The drive of a quiet indoor cart slows its motor in several equal steps, and this is the large gear of such a step. It is driven by a metal pinion of 12 teeth, module 1, 20 degrees, profile shift +0.3 and at least 8.5 mm long, whose axis lies 26 mm away, and it must turn the next pinion through a knurled spigot 9.08 mm across and 8 mm long. In the last of these steps it carries up to 2.8 N·m, friction included, when the parking brake slips; in the first it turns at about 3,000 rpm, in grease, inside a wall 22.5 mm from its axis, and twelve are needed a year.

A centre distance of 26 mm with a 12-tooth pinion of module 1 leaves 40 teeth. The pinion is shifted by +0.3 to strengthen its small teeth, so this gear takes -0.3 and the distance stays right. Its tip radius is 20.7 mm, 1.8 mm inside the wall.

I choose acetal: it runs quietly against metal and needs only grease. The blank is turned and the teeth are hobbed, as twelve a year would not carry a mould. The face is 8 mm wide, a little less than the pinion, so small errors along the shaft cost no contact.

The worst tooth force is 2.8 N·m / 20 mm = 140 N. Over 8 mm of module 1, with a form factor near 0.4, that is about 44 MPa, and acetal bears 65. The 9 mm bore is 0.08 mm smaller than the spigot, whose knurl bites into the plastic and carries the torque without a key.

CAD program (build123d, mm):

```python
"""Gear wheel."""

import math
from build123d import *

FINE = 1
WHEEL_Z = 40
SHIFT, BACKLASH = 0.3, 0.08
FACE_W = 8
SPIGOT_BORE = 9


def tip_radius(module, teeth, shift):
    return module * (teeth / 2 + 1 + shift)


def toothed(module, teeth, shift):
    """Outline of a 20 degree involute gear, with a tooth on +x."""
    pressure, involute = math.radians(20), lambda a: math.tan(a) - a
    base, tip = module * teeth / 2 * math.cos(pressure), tip_radius(module, teeth, shift)
    root = tip - 2.25 * module
    half = lambda r: (math.pi / 2 + 2 * shift * math.tan(pressure) - BACKLASH / module) / teeth + involute(pressure) - involute(math.acos(min(base / r, 1)))
    foot = max(base, root + 0.35 * module)
    flank = [(root, half(foot) + 0.25 * module / root), *[(r, half(r)) for r in (foot, (foot + tip) / 2, tip)]]
    edges, pitch = [], 2 * math.pi / teeth
    for k in range(teeth):
        spot = lambda r, a: (r * math.cos(k * pitch + a), r * math.sin(k * pitch + a))
        rise, fall = [spot(r, -a) for r, a in flank], [spot(r, a) for r, a in flank]
        edges += [Edge.make_line(*rise[:2]), Edge.make_three_point_arc(*rise[1:]), Edge.make_three_point_arc(rise[3], spot(tip, 0), fall[3]),
                  Edge.make_three_point_arc(*fall[:0:-1]), Edge.make_line(fall[1], fall[0]), Edge.make_line(fall[0], spot(root, pitch - flank[0][1]))]
    return Face(Wire(edges))


with BuildPart() as wheel:
    extrude(toothed(FINE, WHEEL_Z, -SHIFT), FACE_W)
    Hole(SPIGOT_BORE / 2)

result = wheel.part
```
